Design the upper housing of a micro servo's gear train, which also mounts the servo and stops its swing. From the output axis at the seam (z = 0, x toward the motor), it sits on a body 22.8 x 12.2 mm centred on x = 5.3, whose four lips, 0.6 mm high, pilot it from inside at x = -5.0 and 15.6 and, about x = 11.6, at y = ±5.0, takes four 1 mm screws at x = -4.7 and 15.3, y = ±4.7 with tips at z = 5.0, and is held by an M1.6 screw at x = -8.6 on a face at z = 0, with nothing allowed past x = 18. It guides a 5.4 mm journal with a 6.2 mm shoulder at z = 10.05, below an arm at z = 11.8, and the end of a 1.0 mm pin at x = 6.0, z = 10.2; wheels up to 10 mm across turn on both axes, to z = 9.0 on the output and 4.5 on the pin, where a 3.8 mm pinion goes on to 9.1. A 31° lug of 4.85 mm radius, up to z = 10.05, must stop at 84° and 270° (its middle, from +x) under 0.18 N m; 20,000 a year.

The wheels nearly fill the width, so the walls go down to 0.9 mm beside them, and scoops round the pin's axis give the last tenths. ABS, injection moulded, takes the screws' threads directly in 0.85 mm pilot holes, which they enter by 5 mm.

- A 12 mm tower with a lobe over the pin rises only where gears stand. The rest of the roof stays at 6.8 mm.
- A 0.5 mm collar lengthens the output's bearing to 1.4 mm and still clears the arm by 0.2 mm.
- The bearing's bore is 5.46 mm, and the pin's seat 1.02 mm.
- Two ribs, 1.5 mm thick, hang from the tower's roof and catch the lug. At stall one takes 0.18 N m / 4.05 mm = 44 N on 1.6 x 0.9 mm, or 31 MPa.
- One lug, 4.7 x 2.5 mm and cored from below, holds the servo. At the motor end only a 0.3 mm stub stands out, to x = 17.0.

The part in build123d (millimetres):

```python
"""Top case."""

import math
from build123d import *

CASE_L, CASE_W, CORNER_R = 22.8, 12.2, 0.5  # at the upper seam
AXIS_END = 6.1  # output axis from the cable end
TOP_H = 6.8
WALL, FLOOR, DRAFT = 1.05, 1.1, 0.5
THIN_WALL = 0.9  # beside the wheels
EDGE_R, INSIDE_R, ROOT_R = 0.2, 0.3, 0.2
TOWER_R, LOBE_R, TOWER_TOP = 6.0, 3.1, 11.1
COLLAR_D, COLLAR_H = 7.4, 0.5  # lengthens the output's bearing
LUG_L, LUG_T, STUB_L = 4.7, 2.5, 0.3
LUG_HOLE, LUG_HOLE_X, LUG_SLOT = 2.0, -8.6, 1.1
LUG_POCKET_Y = 2.1  # a lug's two core-outs begin this far from its middle
ROOF_STEP_X = 9.7  # the roof is thinner over the wheels, up to here
RELIEF_R = CASE_W / 2 - THIN_WALL  # scoops in the side walls round the gear pin's wheels
CASE_X = CASE_L / 2 - AXIS_END
CEILING, TOWER_CEILING = TOP_H - THIN_WALL, TOWER_TOP - THIN_WALL
SCREW_INSET, POST_R = 1.4, 1.5
SCREW_PILOT = 0.85
SCREWS = [(CASE_X + i * (CASE_L / 2 - SCREW_INSET), j * (CASE_W / 2 - SCREW_INSET)) for i in (-1, 1) for j in (-1, 1)]
MESHES = [(0.2, 9, 47), (0.25, 10, 38), (0.3, 8, 32), (0.4, 7, 23)]
PIN_X = MESHES[3][0] * (MESHES[3][1] + MESHES[3][2]) / 2
MOTOR_X = PIN_X + MESHES[0][0] * (MESHES[0][1] + MESHES[0][2]) / 2  # the motor's axis
GEAR_FACE, GEAR_GAP = [0.8, 1.0, 1.9, 4.3], 0.25  # of the first, second, third and output wheels
GEAR_Z = [(k + 1) * GEAR_GAP + sum(GEAR_FACE[:k]) for k in range(len(GEAR_FACE))]  # their undersides
END_PLAY = 0.15  # along the shafts; an idle gear has half of it at each face
SNUG = 0.02
PIN_D = 1.0
PIN_L = 12
PIN_Z = -1.8
PIN_BOSS_D = 2.4
THIRD_TOP = 9.1
BORE_LEAD = 0.15
JOURNAL_D, JOURNAL_PLAY, THRUST_D = 5.4, 0.06, 6.2
STOP_ANGLE = 2 * 360 / MESHES[3][2]
STOP_SPARE = 6
STOP_T, STOP_GAP = 1.5, 0.15  # the stop ribs, and their room to the output gear
DEPLOY = 6  # the swing at which the lug lies on the rib that stops it at 270 degrees
SWING = (DEPLOY - 180, DEPLOY)
OUTPUT_ANGLE = 180 - sum(SWING) / 2  # at mid travel the stop lug looks away from the gear pin
ON_FLOOR = (Align.CENTER, Align.CENTER, Align.MIN)


def level(z):
    return Plane.XY.offset(z)


def polar(radius, degrees):
    return radius * math.cos(math.radians(degrees)), radius * math.sin(math.radians(degrees))


def case_outline(z, grow=0.0):
    with BuildSketch(level(z)) as outline:
        with Locations((CASE_X, 0)):
            RectangleRounded(CASE_L + 2 * grow, CASE_W + 2 * grow, CORNER_R)
    return outline.sketch


def room_outline(z, grow=0.0, post=POST_R, round_end=False):
    """The inside of the walls, less the screw posts; a round end fits the motor and takes the place of two posts."""
    half = CASE_W / 2 + grow - WALL
    with BuildSketch(level(z)) as room:
        with Locations((CASE_X, 0)):
            Rectangle(CASE_L + 2 * (grow - WALL), 2 * half)
        if round_end:
            with Locations((MOTOR_X - CASE_L / 2, 0)):
                SlotCenterToCenter(CASE_L, 2 * half, mode=Mode.INTERSECT)
        with Locations(*(SCREWS[:2] if round_end else SCREWS)):
            Circle(post, mode=Mode.SUBTRACT)
        fillet(room.vertices().filter_by(lambda v: abs(v.X - MOTOR_X) > 0.01), INSIDE_R + 0.2)
    return room.sketch


def drafted(outline, height):
    """A prism on the outline that narrows by the draft; it hangs down if height is negative."""
    with BuildPart() as prism:
        extrude(outline, height)
        foot = Plane((0, 0, outline.center().Z), z_dir=(0, 0, height))
        draft(prism.faces().filter_by(Axis.Z, reverse=True), foot, DRAFT)
    return prism.part


def face_at(part, z):
    """The largest level face at z."""
    return part.faces().filter_by(Plane.XY).filter_by_position(Axis.Z, z - 0.01, z + 0.01).sort_by(SortBy.AREA)[-1]


def rim_at(part, z):
    return face_at(part, z).outer_wire().edges()


def edges_at(part, z):
    """All edges that lie level at z."""
    return part.edges().filter_by(Plane.XY).filter_by_position(Axis.Z, z - 0.01, z + 0.01)


def bore_lead(d):
    """The lead-in at the lower mouth of a bore."""
    with BuildPart() as lead:
        Cone(d / 2 + BORE_LEAD, d / 2, BORE_LEAD, align=ON_FLOOR)
    return lead.part


seat_z = THIRD_TOP + END_PLAY / 2
stop_z, stop_r = GEAR_Z[3] + GEAR_FACE[3] + STOP_GAP, THRUST_D / 2 + STOP_GAP
spread = CEILING * math.tan(math.radians(DRAFT))  # of the tower's well, down to the seam
deployed_stop = OUTPUT_ANGLE + DEPLOY + STOP_ANGLE / 2
stowed_stop = OUTPUT_ANGLE + SWING[0] - STOP_ANGLE / 2 - STOP_SPARE
pocket_w = CASE_W / 2 - WALL - LUG_POCKET_Y
with BuildPart() as case:
    extrude(case_outline(0), TOP_H, taper=DRAFT)
    fillet(case.edges().group_by(Axis.Z)[-1], EDGE_R)
    # Gear tower, with its lobe over the gear pin
    with BuildSketch(level(TOP_H - FLOOR)):
        Circle(TOWER_R)
        with Locations((PIN_X, 0)):
            Circle(LOBE_R)
    extrude(amount=TOWER_TOP - TOP_H + FLOOR, taper=DRAFT)
    fillet(case.edges().group_by(Axis.Z)[-1], EDGE_R)
    with Locations((0, 0, TOWER_TOP)):
        Cylinder(COLLAR_D / 2, COLLAR_H, align=ON_FLOOR)
    fillet(face_at(case, TOWER_TOP).inner_wires()[0].edges(), ROOT_R)
    # Mounting lug at the cable end, and the stub of its twin at the motor end
    with BuildSketch():
        with Locations((CASE_X + (STUB_L - LUG_L) / 2, 0)):
            RectangleRounded(CASE_L + LUG_L + STUB_L, CASE_W, EDGE_R)
        with Locations((LUG_HOLE_X, 0)):
            Circle(LUG_HOLE / 2, mode=Mode.SUBTRACT)
            Rectangle(LUG_L, LUG_SLOT, align=(Align.MAX, Align.CENTER), mode=Mode.SUBTRACT)
    extrude(amount=LUG_T, taper=DRAFT)
    fillet(edges_at(case, LUG_T).filter_by(Axis.Y).sort_by_distance((-AXIS_END, 0, LUG_T))[0], INSIDE_R)
    with BuildSketch():
        with Locations(*[(-AXIS_END - (LUG_L - WALL) / 2, j * (LUG_POCKET_Y + pocket_w / 2)) for j in (-1, 1)]):
            RectangleRounded(LUG_L - WALL, pocket_w, 0.4)
    extrude(amount=LUG_T - FLOOR, taper=DRAFT, mode=Mode.SUBTRACT)
    fillet(edges_at(case, LUG_T - FLOOR), INSIDE_R)
    # The ends of the twin's core-outs lie open in the stub
    with BuildSketch():
        with Locations(*[(CASE_L - AXIS_END, j * (LUG_POCKET_Y + pocket_w / 2)) for j in (-1, 1)]):
            Rectangle(LUG_L - WALL, pocket_w, align=(Align.MIN, Align.CENTER))
    extrude(amount=LUG_T - FLOOR, taper=DRAFT, mode=Mode.SUBTRACT)
    # Room for the gears; its ceiling steps down over the motor
    add(drafted(room_outline(0, post=POST_R - 0.2), CEILING), mode=Mode.SUBTRACT)
    fillet(rim_at(case, CEILING), INSIDE_R)
    with BuildSketch():
        with Locations((PIN_X, 0)):
            Circle(RELIEF_R)
    extrude(amount=CEILING, taper=DRAFT, mode=Mode.SUBTRACT)
    with Locations((ROOF_STEP_X, 0, TOP_H - FLOOR)):
        Box(CASE_L - AXIS_END - WALL / 2 - ROOF_STEP_X, CASE_W - WALL, FLOOR / 2, align=(Align.MIN, Align.CENTER, Align.MIN))
    with BuildSketch(mode=Mode.PRIVATE) as well:
        Circle(TOWER_R + spread - THIN_WALL)
        with Locations((PIN_X, 0)):
            Circle(LOBE_R + spread - THIN_WALL)
        fillet(well.vertices().filter_by(lambda v: abs(v.Y) > 0.01), INSIDE_R)
    add(drafted(well.sketch, TOWER_CEILING), mode=Mode.SUBTRACT)
    # Seat of the gear pin and two stop ribs
    with Locations((PIN_X, 0, seat_z)):
        Cylinder(PIN_BOSS_D / 2, TOWER_CEILING - seat_z, align=ON_FLOOR)
        Cylinder((PIN_D + SNUG) / 2, PIN_Z + PIN_L + END_PLAY - seat_z, align=ON_FLOOR, mode=Mode.SUBTRACT)
        add(bore_lead(PIN_D + SNUG), mode=Mode.SUBTRACT)
    with BuildSketch(level(stop_z)):
        for angle, edge in ((stowed_stop, Align.MAX), (deployed_stop, Align.MIN)):
            with Locations(Location(polar(stop_r, angle), angle)):
                Rectangle(TOWER_R - THIN_WALL - stop_r + 0.2, STOP_T, align=(Align.MIN, edge))
    extrude(amount=TOWER_CEILING - stop_z)
    fillet(rim_at(case, TOWER_CEILING), ROOT_R)
    # Output bearing
    with Locations((0, 0, TOWER_CEILING)):
        Cylinder((JOURNAL_D + JOURNAL_PLAY) / 2, THIN_WALL + COLLAR_H, align=ON_FLOOR, mode=Mode.SUBTRACT)
        add(bore_lead(JOURNAL_D + JOURNAL_PLAY), mode=Mode.SUBTRACT)
    # Pilot holes of the case screws
    with BuildSketch():
        with Locations(*SCREWS):
            Circle(SCREW_PILOT / 2)
    extrude(amount=TOP_H - FLOOR, taper=DRAFT, mode=Mode.SUBTRACT)

result = case.part
```
